Inside a steel drum at the foot of a robot, a wrapped cable bundle 28 mm thick rolls and slides along the wall each time the robot turns. It must not wear on the steel or catch on edges. Design the lining for the right half of the drum.

Heights are from the drum's lower edge. Angles run anticlockwise from above, starting at the right as seen from the front.

- The drum half has an inner radius of 221 mm, is 341 mm high and spans -92.9 to 86.9 degrees.
- At the front, two steel tabs 3 mm thick lie on the wall up to -87 degrees. They are 34 mm high, centred at 64 and 264.
- At the rear, similar tabs begin at 83 degrees.
- An M5 x 6 screw from outside holds the wall to each tab, at -90 and at 90 degrees. The wall is 1.5 mm thick, so the screw's tip stands 1.5 mm out of the tab.
- A casting touches the wall from 36 degrees onwards, up to 254.

The robot works two shifts a day in a dusty cell. Quantity: 1,500 a year.

PET slides well, cuts cleanly on the laser, bends when hot and can be glued to the drum. Acetal would slide too, but glue holds it poorly.

The sheet is 3 mm thick, the same as the tabs, so the cables pass from liner to tab with no step but the 0.2 mm of the tape on the tab. It is cut flat and bent hot over a form to an outer radius of 221 mm. It then lies against the wall without straining the glue.

The liner covers the full 341 mm height, from the front seam to 82 degrees, just short of the rear tabs. Two notches 36 mm high leave 1 mm above and below each front tab. A large cutout from 35 degrees, up to 256, clears the casting. Above it, a band carries the lining on towards the rear.

At the tabs, the liner alone does not meet the need. The screws' tips stand 1.5 mm proud of liner and tab, where the wrap can catch on them, and the tabs themselves are unlined steel. The drum's designer is therefore asked for two things. Each screw gets two 1 mm washers under its head, which bring its tip 0.5 mm below the tab's face and leave it 2.5 mm of thread in the tab. Each tab gets a slippery polyethylene tape, 0.2 mm thick, stuck on before the drum is closed. The tape is folded down the tab's ends, where the liner stays 1 degree or nearly 4 mm away, so that the wrap cannot catch on its edges.

CAD program (OpenSCAD, mm):

```openscad
// Liner right.

$fn = 360;

DRUM_R = 221;  // radius inside
DRUM_TOP = 387;  // height of the upper edge. These constants give heights above the floor, where the drum's lower edge is at 46
FOOT_RIM = 45;
DRUM_SCREWS_FRONT = [110, 310];
DRUM_SEAM = 3;
LINER_T = 3;  // the cables glide on it; flush with the seam tabs
WING_END = 36;
PORTAL_Z = [46, 300];
eps = 1;

DRUM_H = DRUM_TOP - FOOT_RIM - 1;
STRIP_SPAN = [-7, 3];
STRIP_H = 34;

// From the front seam to the tabs of the rear one.
liner_span = [-90 - DRUM_SEAM + 0.1, 89 + STRIP_SPAN[0]];

low = FOOT_RIM + 1;
through = [DRUM_R - LINER_T - 1, DRUM_R + 1];

module sector(r0, r1, z0, z1, start, end) {
    rotate([0, 0, start])
        rotate_extrude(angle = end - start)
            translate([r0, z0])
                square([r1 - r0, z1 - z0]);
}

difference() {
    sector(DRUM_R - LINER_T, DRUM_R, 0, DRUM_H, liner_span[0], liner_span[1]);

    sector(through[0], through[1], -eps, PORTAL_Z[1] + 2 - low, WING_END - 1, 181 - WING_END);

    for (z = DRUM_SCREWS_FRONT)
        sector(through[0], through[1],
               z - low - STRIP_H / 2 - 1, z - low + STRIP_H / 2 + 1,
               STRIP_SPAN[0] - 91, STRIP_SPAN[1] - 89);
}
```
